In a rack power strip, 10 A outlets come in pairs, one above the other. This is the insulating body of one pair.
- Sockets to IEC 60320 sheet F, earth downward.
- Goes in from the front, by hand, into a cut-out of 32.6 x 49.3 mm with a notch 3.8 mm wide and 1 mm deep in its top edge. The painted sheet is 1.33 mm thick.
- The next body is 62.5 mm away, centre to centre.
- Holds three contacts per socket, fitted from behind: a U-shaped seat 5.5 x 6.9 mm and 5.5 mm long, two leaves reaching 9.6 mm further forward, and a flat tail to the rear.
- A 2 mm insulating plate closes the back and must stay on for good. Its ribs reach 3 mm into the cells, up to the contacts' seats.
- Bare buses start 32 mm behind the sheet's face; stay within 30 mm.
- Plugs push and pull with up to 50 N.
- Mains voltage, air at 45 °C.
- 100,000 a year.

Mains parts call for a flame-retardant plastic, and the snap fit for a tough one: PA6 V0, injection moulded. Flange, cups and bosses are one piece, so a plug's pull has no joint to cross between the cells and the sheet.

Four arms, 8 mm wide and 14.5 mm long, bend in 0.6 mm on the way through the cut-out. Their strain is 1.5 × 1.6 × 0.6 / 14.5² = 0.7 %. They spring out behind the sheet with a 1.46 mm grip, which leaves room for the paint. The flange overlaps the cut-out, and a rib on top fits the notch, so the body can't go in upside down.

The cells are open to the rear. A step in front of each contact's web takes the pull of a plug, and the closing plate takes the push. Six 2.5 mm studs go through that plate and are headed over hot. Pockets in the bosses keep the walls even, and 0.5 degrees of draft releases the deep grooves.

The model, in CadQuery:

```python
"""C13 frame."""

import cadquery as cq
import math

SHEET = 1.21


class C13:
    ways = (-12.1, 12.1)  # middles of its sockets
    flange = (35, 53)
    groove = (29, 21.5)  # takes the plug's shroud
    boss = (23, 15.8)
    key = 4.5  # chamfer on the boss's two lower corners
    pin = 4  # width of the plug's pins
    poles = ((-7, 2), (0, -2), (7, 2))  # line, earth, neutral
    turns = (0, 180, 0)  # of their contacts, which keep their tails apart
    span = 5.5  # a contact's outside width
    pockets = ((-6.3, -3.3, 4.2, 2.8), (6.3, -3.3, 4.2, 2.8), (0, 4.2, 5.6, 4.6))  # coring in the boss: x, y, width, height
    studs = ((-9.5, -7.4), (9.5, -7.4), (0, 9.3))  # staked over the insert


PIN_T, PROUD, WELL, WALL, FLOOR, DRAFT, PLAY = 2, 2, 21.5, 1.6, 1.6, 0.5, 0.15
FRAME_BACK = PROUD - WELL - FLOOR
ARM_W, ARM_L, ARM_SLOT, ARM_Y, BARB, BARB_L = 8, 16, 1.2, 2, 0.8, 5  # snap arms
GRIP = SHEET + 0.25  # from flange to barb: room for the paint
KEY = (3, 1, 4)  # a rib on the frame and a notch in its cut-out: it can't go in upside down
INSERT_T = 2
STAKE_D = 2.5
STAKE_HEAD = (4, 1.5)
STRIP = 0.91
STRIP_R = 0.75
SEAT = 5.5
SUNK = 3
CONTACT_Z = FRAME_BACK + SUNK


def mirrored(half):
    """A whole line of points from its right half."""
    return [(-x, y) for x, y in reversed(half)] + half


def outline(half):
    """A closed sketch from its right half, which runs from top to bottom."""
    points = mirrored(half)[::-1]
    return cq.Sketch().polygon(points + points[:1])


def key_size(kind, w):
    """The chamfer on an outline of half width w that runs parallel to the boss."""
    return kind.key + (w - kind.boss[0] / 2) * (2 - 2 ** 0.5)


def keyed(kind, size, radius):
    """The outline of a boss, or of what runs round it."""
    w, h = size[0] / 2, size[1] / 2
    key = key_size(kind, w)
    return outline([(w, h), (w, key - h), (w - key, -h)]).vertices().fillet(radius)


def cups(kind, inset=0):
    """The outline of the walls round both wells."""
    w, h = (size / 2 + WALL - inset for size in kind.groove)
    key = key_size(kind, w)
    lower, upper = kind.ways
    half = [
        (w, upper + h),
        (w, upper + key - h),
        (w - key + 2 * h - (upper - lower), lower + h),
        (w, lower + h),
        (w, lower + key - h),
        (w - key, lower - h),
    ]
    return (
        outline(half)
        .vertices().filter(lambda v: abs(v.Y) < 1 and abs(v.X) < 12).fillet(0.7 + inset).reset()
        .vertices().filter(lambda v: abs(v.Y) < 1 and abs(v.X) > 12).fillet(0.7 - inset).reset()
        .vertices().filter(lambda v: abs(v.Y) > 2).fillet(3 - inset).reset()
    )


def contact_edges(kind):
    """From a pin's axis: the free edges of its contact's walls, the end of their flats, and the back of the web."""
    low = -kind.pin / 2 - 0.4
    return low, 0.4 - low, 0.4 - low + STRIP_R + STRIP


def all_cells(kind, shift=0):
    """The pins' axes, or points shifted from them towards their contacts' webs."""
    return [
        (x, way + y + (-shift if turn == 180 else shift))
        for (x, y), turn in zip(kind.poles, kind.turns)
        for way in kind.ways
    ]


def level(z):
    return cq.Workplane("XY", origin=(0, 0, z))


kind = C13
staked = True

side, top = kind.groove[0] / 2 + WALL, max(kind.ways) + kind.groove[1] / 2 + WALL
low, flat, high = contact_edges(kind)
head_d, head_h = STAKE_HEAD

frame = (
    cq.Workplane("XY")
    .placeSketch(
        cups(kind, -FRAME_BACK * math.tan(math.radians(DRAFT))).moved(cq.Location(cq.Vector(0, 0, FRAME_BACK))),
        cups(kind),
    )
    .loft(ruled=True)
)
flange = (
    cq.Workplane("XY")
    .placeSketch(cq.Sketch().rect(*kind.flange).vertices().fillet(1.5))
    .extrude(PROUD, taper=2)
    .faces(">Z").edges().fillet(0.6)
)
rib = cq.Workplane("XY").center(0, top).rect(KEY[0], 2 * KEY[1]).extrude(-KEY[2], taper=1)
frame = frame.union(flange).union(rib)

# the room for a boss and a plug's shroud
well = level(PROUD).placeSketch(keyed(kind, kind.groove, 3)).extrude(-WELL, taper=DRAFT)
boss = (
    level(FRAME_BACK + FLOOR)
    .placeSketch(keyed(kind, kind.boss, 2))
    .extrude(WELL, taper=DRAFT)
    .faces(">Z").edges().fillet(0.5)
)
for y in kind.ways:
    frame = frame.cut(well.translate((0, y, 0))).union(boss.translate((0, y, 0)))

for wall, end in ((high, CONTACT_Z + SEAT + PLAY), (flat + 0.3, 0)):  # cells, with a step in front of each contact's web
    frame = frame.cut(
        level(FRAME_BACK)
        .pushPoints(all_cells(kind, (low + wall) / 2))
        .rect(kind.span + 2 * PLAY, wall - low + 2 * PLAY)
        .extrude(end - FRAME_BACK, taper=DRAFT)
    )
for x, y, w, h in kind.pockets:
    frame = frame.cut(
        level(FRAME_BACK)
        .pushPoints([(x, way + y) for way in kind.ways])
        .rect(w, h)
        .extrude(-FRAME_BACK, taper=DRAFT)
    )
frame = frame.cut(
    level(PROUD)
    .pushPoints(all_cells(kind))
    .rect(PIN_T + 0.8, kind.pin + 0.9)
    .extrude(-PROUD, taper=6)
)

# as moulded, a stud is longer by its head's volume
studs = [(x, way + y) for way in kind.ways for x, y in kind.studs]
stud_l = INSERT_T if staked else INSERT_T + head_h * (head_d / STAKE_D) ** 2
frame = frame.union(level(FRAME_BACK).pushPoints(studs).circle(STAKE_D / 2).extrude(-stud_l))
if staked:
    frame = frame.union(level(FRAME_BACK - INSERT_T).pushPoints(studs).circle(head_d / 2).extrude(-head_h))

for y in kind.ways:  # snap arms
    slot = (
        cq.Workplane("YZ", origin=(side, y + ARM_Y, 0))
        .polyline(mirrored([
            (ARM_W / 2, -GRIP),
            (ARM_W / 2, -ARM_L),
            (ARM_W / 2 + ARM_SLOT, -ARM_L),
            (ARM_W / 2 + ARM_SLOT, 0),
        ]))
        .close()
        .extrude(-WALL - 0.5)
        .mirror("YZ", union=True)
    )
    barb = (
        cq.Workplane("XZ", origin=(side, y + ARM_Y, -GRIP))
        .polyline([(-0.3, 0), (-0.3, -BARB_L), (BARB, -0.5), (BARB, 0)])
        .close()
        .extrude(ARM_W / 2, both=True)
        .mirror("YZ", union=True)
    )
    frame = frame.cut(slot).union(barb)

result = frame
```
